The finger hooks under a moulding's rim and is pulled upward by an air cylinder. Sixty are needed a year.

Use the upper axle as zero, y towards the moulding, z up. The finger runs in a 10 mm gap between two cheeks and is guided by two 5 mm axles, at z 0 and −64. The cylinder's fork takes it by a 4 mm pin at y −45.5, z −104; the fork is 12 mm square, its gap is 6 mm, and the pin sits 5 mm from its lower end. At the other side it carries a soft block 9.6 mm wide and 6 mm high, whose top is at z −59 and whose end is at y 30. The block's lower back edge is bevelled by 3.5 mm. One M3 screw comes down through the block at y 22, and the block mustn't turn.

The block presses with up to 310 N, centred near y 27. The cylinder pulls 247 N. Dry, indoors, one cycle a minute.

All loads lie in one plane, so a flat lever does it: 9.8 mm thick, milled from 7075-T6 and anodised, with 0.1 mm of play to each cheek.

A 14 mm bar joins the two axles. At z −65 a beak 6 mm thick runs out to y 30 and carries the block, whose back lies against the bar and so can't turn. Bending is worst where the 3.5 mm root radius ends, at y 10.5: 310 × 16.5 / 58.8 = 87 MPa, far below the alloy's yield.

The tail reaches back to the cylinder's pin. It is 10 mm high at its end and deepens in a sloped gusset to the bar, where the bending grows. For the fork its last 15 mm are thinned to 5.8 mm. There, 247 N at 10 mm makes about 26 MPa.

The model, in build123d:

```python
"""Finger."""

from build123d import *

M3 = 3
ROLLER_BORE = 5
FINGER_T, FINGER_HALF, AXLE_SPAN, FINGER_FOOT = 9.8, 7, 64, -109
TAIL_Y, TAIL_Z, TAIL_T, TAIL_R, TAIL_LENGTH, GUSSET_Z = -45.5, -104, 5.8, 5, 15, -73
BEAK_TOP, BEAK_T, BEAK_ROOT, GUSSET_R = -65, 6, 3.5, 6
TIP_REACH = 30
TIP_SCREW_Y = 22
PIN_D = 4


def near(items, *points):
    """The vertices or edges that lie nearest to the points."""
    return [items.sort_by_distance(point)[0] for point in points]


tail_end, tail_top = TAIL_Y - TAIL_R, TAIL_Z + TAIL_R
shoulder, chin = tail_end + TAIL_LENGTH, BEAK_TOP - BEAK_T
with BuildPart() as finger:
    with BuildSketch(Plane.YZ) as side:
        Polygon((FINGER_HALF, 0), (-FINGER_HALF, 0), (-FINGER_HALF, GUSSET_Z), (shoulder, tail_top), (tail_end, tail_top), (tail_end, FINGER_FOOT),
                (FINGER_HALF, FINGER_FOOT), (FINGER_HALF, chin), (TIP_REACH, chin), (TIP_REACH, BEAK_TOP), (FINGER_HALF, BEAK_TOP), align=None)
        Circle(FINGER_HALF)
        fillet(near(side.vertices(), (tail_end, tail_top), (tail_end, FINGER_FOOT), (TIP_REACH, chin), *[(FINGER_HALF, z) for z in (FINGER_FOOT, chin, BEAK_TOP)]), BEAK_ROOT)
        fillet(near(side.vertices(), (-FINGER_HALF, GUSSET_Z), (shoulder, tail_top)), GUSSET_R)
    extrude(amount=FINGER_T / 2, both=True)
    with Locations(*[(x * (TAIL_T + FINGER_T) / 2, shoulder - TAIL_LENGTH, TAIL_Z) for x in (-1, 1)]):  # the tail is thinned for the clevis
        Box(FINGER_T, 2 * TAIL_LENGTH, 4 * TAIL_R, mode=Mode.SUBTRACT)
    with Locations(Plane.YZ):
        with Locations((0, 0), (0, -AXLE_SPAN)):
            Hole(ROLLER_BORE / 2)
        with Locations((TAIL_Y, TAIL_Z)):
            Hole(PIN_D / 2)
    with Locations((0, TIP_SCREW_Y, BEAK_TOP)):
        Hole(M3 / 2)

result = finger.part
```
